Hold a sheet-steel operating face in front of a switch mechanism, at four corners.

- The mechanism's front plate is 5 mm thick, with a tapped M6 hole at each corner.
- The inner side of the operating face lies 62.5 mm in front of that plate. The face is 1.5 mm thick and has 5.5 mm holes in line with the M6 threads.
- The face must come off from the front for service, with hand tools.
- It carries a small lock of 0.26 kg. The corners are 488 mm apart in height, and the face reaches 182 mm above the upper two; a hand may push its top edge rearward with 200 N.
- Indoor air, at times damp.

Yearly need is 2,400.

Each corner needs a fixed distance with a thread at both ends, so the part is a hexagonal pillar 62.5 mm long. Bright hexagon bar, 12 across flats, brings its own spanner faces and needs no milling.

The rear end has an M6 stud, 8 long, that screws into the front plate up to the shoulder. Its undercut takes 2 mm, so 3 mm of thread hold in the 5 mm plate. A 200 N push at the face's top edge puts 137 N on each upper pillar, through its shoulder, and pulls each lower one with 37 N, which the thread holds easily.

The front end is tapped M5, 12 deep, for a screw through the face. The face then comes off while the pillars stay in place.

Free-cutting steel suits a part that is mostly threading. It is sawn, finished on the lathe and zinc plated.

The model, in build123d:

```python
"""Face pillar."""

import math
from build123d import *

PLATE = 5
PITCH = {3: 0.5, 4: 0.7, 5: 0.8, 6: 1, 8: 1.25, 10: 1.5, 12: 1.75, 24: 3}
HEIGHT = 2250
FACE_Y = -14.5
FRONT_PLATE_Y = 53
FACE_PILLAR_L = FRONT_PLATE_Y - PLATE - FACE_Y
PLANES = {"x": (Plane.YZ, 1), "y": (Plane.XZ, -1), "z": (Plane.XY, 1)}
ORIGIN = Vector(0, 0)


def relief(pitch):
    """Width and depth of the undercut at a thread's shoulder."""
    return 2 * pitch, round(0.7 * pitch, 1)


def circles(d, *centres):
    with BuildSketch() as sketch:
        with Locations(*centres or [ORIGIN]):
            Circle(d / 2)
    return sketch.sketch


def hexagon(flats, angle=0):
    with BuildSketch() as sketch:
        RegularPolygon(flats / 2, 6, major_radius=False, rotation=angle)
    return sketch.sketch


def outline(*corners, r=0):
    corners = [Vector(corner) for corner in corners]
    if sum(a.cross(b).Z for a, b in zip(corners, corners[1:] + corners[:1])) < 0:
        corners.reverse()
    with BuildSketch() as sketch:
        Polygon(*corners, align=None)
        if r:
            fillet(sketch.vertices(), r)
    return sketch.sketch


def pad(sketch, axis, start, end, mode=Mode.ADD):
    """Extrudes a sketch between two places on an axis."""
    plane, sign = PLANES[axis]
    extrude(plane.offset(sign * min(start, end)) * sketch, amount=abs(end - start), dir=plane.z_dir * sign, mode=mode)


def cut(sketch, axis="z", start=-HEIGHT, end=HEIGHT):
    pad(sketch, axis, start, end, Mode.SUBTRACT)


def turned(*profile, axis="z", mode=Mode.ADD):
    """Revolves a profile of (diameter, place along the axis)."""
    section = outline(*((d / 2, place) for d, place in profile))
    revolve(Plane.XZ * section if axis == "z" else section, Axis.Z if axis == "z" else Axis.Y, mode=mode)


def tip(d, end, way, chamfer_size=0.5):
    """A chamfered end, from the flank to the axis."""
    return [(d, end - way * chamfer_size), (d - 2 * chamfer_size, end), (0, end)]


def stud(d, shoulder, end, pitch=None):
    """A male thread with its undercut, from the shoulder to the axis."""
    (width, depth), way = relief(pitch or PITCH[d]), math.copysign(1, end - shoulder)
    return [(d - 2 * depth, shoulder), (d - 2 * depth, shoulder + way * width), (d, shoulder + way * width), *tip(d, end, way, depth)]


with BuildPart() as piece:
    pad(hexagon(12), "z", 0, FACE_PILLAR_L)
    turned((0, 0), *stud(6, 0, -8))
    cut(circles(5), "z", FACE_PILLAR_L - 12, FACE_PILLAR_L)

result = piece.part
```
